A light plastic stand for pipettes tips over when someone pulls a pipette out of it. This part is the weight that prevents that.

Without it the stand weighs 0.37 kg. Its tipping line lies 69 mm from the axis, and the pull is up to 2.4 N at 282 mm above the bench. The whole stand may weigh 1.5 kg.

The weight is clamped between a flat cover below and ribs 8 mm above it, inside a bore of 138.6 mm. At 50 mm radius, 90° apart, four screw bosses pass through this space. The widest is 11 mm across.

The stand can also hang under a shelf. Then an M6 screw on the axis enters from the cover's side, pulls on this part with about 420 N and carries everything. The space can get damp from wiping with water, ethanol or bleach. Quantity: 20,000 a year.

To resist 2.4 N at 282 mm, the stand must weigh 2.4 × 282 / 69 = 9.8 N, or 1.0 kg, so this part needs at least 0.63 kg. A mild steel disc that fills the space, 138 mm across and 8 mm thick, gives 0.91 kg. The stand then weighs 1.28 kg and lifts at 3.1 N.

The disc is blanked and pierced in one stroke. The four holes are 12 mm, which clears the 11 mm bosses and is wider than the plate is thick, so the punches last.

Steel also takes the shelf screw directly. The centre is drilled and tapped M6, with a 9 mm countersink on the cover's side to lead the screw in. About 6.5 mm of full thread is ample for 420 N. Tumbling removes the burrs, and zinc plating protects against damp.

The model, in build123d:

```python
"""Ballast."""

from build123d import *

BALLAST_D = 138
BALLAST_T = 8
BALLAST_HOLE = 12
SCREWS = 4
SCREW_R = 50
MOUNT_D = 6
MOUNT_SINK = 9
SCREW_PLACES = PolarLocations(SCREW_R, SCREWS).locations

with BuildPart() as ballast:
    with BuildSketch():
        Circle(BALLAST_D / 2)
        with Locations(SCREW_PLACES):
            Circle(BALLAST_HOLE / 2, mode=Mode.SUBTRACT)
    extrude(amount=BALLAST_T)
    with Locations(Plane.YX):
        CounterSinkHole(MOUNT_D / 2, MOUNT_SINK / 2, counter_sink_angle=90)  # tapped M6 for the shelf screw

result = ballast.part
```
